Please design the sheet for one tooth of a servo motor's stator. Twelve teeth, 30 degrees apart, close into a ring; each is a stack 30 mm long.

All sizes are from the motor's axis. The rotor is 19.4 mm across and needs 0.3 mm of air. The housing's bore is 37 mm, with the ring 0.03 mm over. Each tooth is wound on its own, before the ring closes, with 85 turns of 0.28 mm wire over 0.13 mm paper. The winder must hold the tooth from behind, and potting resin must key into it there. The front end's insulator has 0.9 mm pegs at radii of 12 and 15.4 mm; the rear one has 1.1 mm holes there, which go over the last sheet's pegs.

The field alternates at 200 Hz. Peak torque is 0.96 N m over the ring, so 8 N per tooth at the bore. Quantity: 14.4 million sheets a year.

Millions of thin steel sheets call for a progressive die. I use 0.5 mm M400-50A, a common grade for 200 Hz; sixty sheets make the 30 mm.

The tooth is 2.5 mm wide, and the coil lies between radii of 10.8 and 15.5 mm. The shoe ends at a 20 mm bore and leaves 1.2 mm to the next tooth. The back is 3 mm deep behind the tooth, or 2.4 mm under the notch. It carries half the tooth's flux each way, for which 1.25 mm would match the tooth.

A round tongue of 1.1 mm on one side enters a groove in the next segment and lines up the ring. The groove is 1.14 mm, which leaves 0.02 mm all round: at 1.1 mm there would be no play, and small die errors would hold the joints open and upset the 0.03 mm shrink fit. The dovetail notch in the back is 1.2 mm wide at the mouth and 1.4 mm at its widest, so both the winder's grip and the resin hold in it.

Two half-sheared pegs, 0.02 mm over their pits, lock each sheet to the next in the die. They lie at 12 and 15.4 mm, so the front sheet's pits also take the front insulator.

Were all sheets alike, the die would lock each stack to the next as well. So the rear sheet of every sixty has 1 mm holes right through in place of pits and pegs, from punches that the die's counter switches in. The program builds it as rear_lamination; its result is the sheet for the other fifty-nine.

The next sheet's pegs fill 0.3 mm of those holes and leave 0.2 mm. The rear insulator's own holes now have no pegs to go over, so I ask its designer for 0.9 mm pegs, 0.15 mm long, in their place. They only have to place the insulator, as the turns then pull it onto the stack.

CAD program (FreeCAD, mm):

```python
"""Stator lamination."""

import math

import FreeCAD as App
import Part
from FreeCAD import Vector

STATOR_BORE = 37
TEETH = 12
LAMINATION_T = 0.5
HALF_PITCH = 180 / TEETH
STATOR_D, AIR_BORE = STATOR_BORE + 0.03, 20  # a light shrink fit, as the housing is thin at its reliefs; when hot, the potting holds the stator
TOOTH_W, SHOE_X, SLOT_MOUTH, SLOT_FLOOR_X, SLOT_R = 2.5, 10.8, 1.2, 15.5, 0.25
TONGUE_D, TONGUE_R, GRIP_NOTCH = 1.1, 17.3, (1.2, 1.6, 0.6)  # the winder and the shrinking fixture hold a segment by its dovetail: mouth, floor, depth
TONGUE_PLAY = 0.04  # the groove is wider than the tongue, so that small die errors don't hold the ring's joints open
LOCK_D, LOCK_H, LOCK_GRIP, STATOR_LOCKS = 1, 0.3, 0.02, [(12, 0), (15.4, 0)]  # half-sheared pegs, which the die presses into the next sheet


def slope(degrees):
    return math.tan(math.radians(degrees))


def polar(r, degrees):
    return r * math.cos(math.radians(degrees)), r * math.sin(math.radians(degrees))


def rod(d, z0, z1, place=(0, 0), seam=0):
    """A cylinder along z at a place (x, y), with its seam at an angle from +x."""
    cylinder = Part.makeCylinder(d / 2, z1 - z0)
    cylinder.Placement = App.Placement(Vector(*place, z0), App.Rotation(Vector(0, 0, 1), seam))
    return cylinder


def outline(points, thickness):
    """A plate through corners (x, y) or (x, y, radius)."""
    corners = [Vector(p[0], p[1], 0) for p in points]
    plate = Part.Face(Part.makePolygon(corners + corners[:1])).extrude(Vector(0, 0, thickness))
    for x, y, radius in (p for p in points if len(p) == 3):
        middle = Vector(x, y, thickness / 2)
        edge = min(plate.Edges, key=lambda e: e.CenterOfMass.distanceToPoint(middle))
        plate = plate.makeFillet(radius, [edge])
    return plate


def mirrored(corners):
    """The corners on the other side of the x axis, in the order that closes the outline."""
    return [(p[0], -p[1], *p[2:]) for p in corners[::-1]]


def slot_y(x, inset=0):
    """Where the middle of the slot lies beside a tooth along x."""
    return x * slope(HALF_PITCH) - inset / math.cos(math.radians(HALF_PITCH))


def interlocks(sheet, places):
    """Half shears: a pit below, a peg above."""
    pits = [rod(LOCK_D, 0, LOCK_H, place) for place in places]
    pegs = [rod(LOCK_D + LOCK_GRIP, LAMINATION_T, LAMINATION_T + LOCK_H, place) for place in places]
    return sheet.cut(pits).multiFuse(pegs)


def dovetail_corners():
    """One flank of the notch in a segment's back."""
    outer, (mouth, floor, depth) = STATOR_D / 2, GRIP_NOTCH
    return [(outer, mouth / 2), (outer - depth, floor / 2, SLOT_R)]


def segment():
    """One tooth along x with its share of the yoke: a tongue on one side, a groove on the other."""
    inner, outer = AIR_BORE / 2 - 1, STATOR_D / 2
    half = [(inner, slot_y(inner, SLOT_MOUTH / 2)), (SHOE_X, slot_y(SHOE_X, SLOT_MOUTH / 2), SLOT_R), (SHOE_X, TOOTH_W / 2, SLOT_R), (SLOT_FLOOR_X, TOOTH_W / 2, SLOT_R),
            (SLOT_FLOOR_X, slot_y(SLOT_FLOOR_X)), (outer, slot_y(outer)), *dovetail_corners()]
    tooth = outline(half + mirrored(half), LAMINATION_T)
    tooth = tooth.common(rod(STATOR_D, 0, LAMINATION_T))
    tooth = tooth.cut(rod(AIR_BORE, 0, LAMINATION_T, seam=180))
    tongue = rod(TONGUE_D, 0, LAMINATION_T, polar(TONGUE_R, HALF_PITCH))
    groove = rod(TONGUE_D + TONGUE_PLAY, 0, LAMINATION_T, polar(TONGUE_R, -HALF_PITCH), seam=180)
    return tooth.fuse(tongue).cut(groove).removeSplitter()


lamination = interlocks(segment(), STATOR_LOCKS).removeSplitter()

result = lamination
Part.show(result)
```
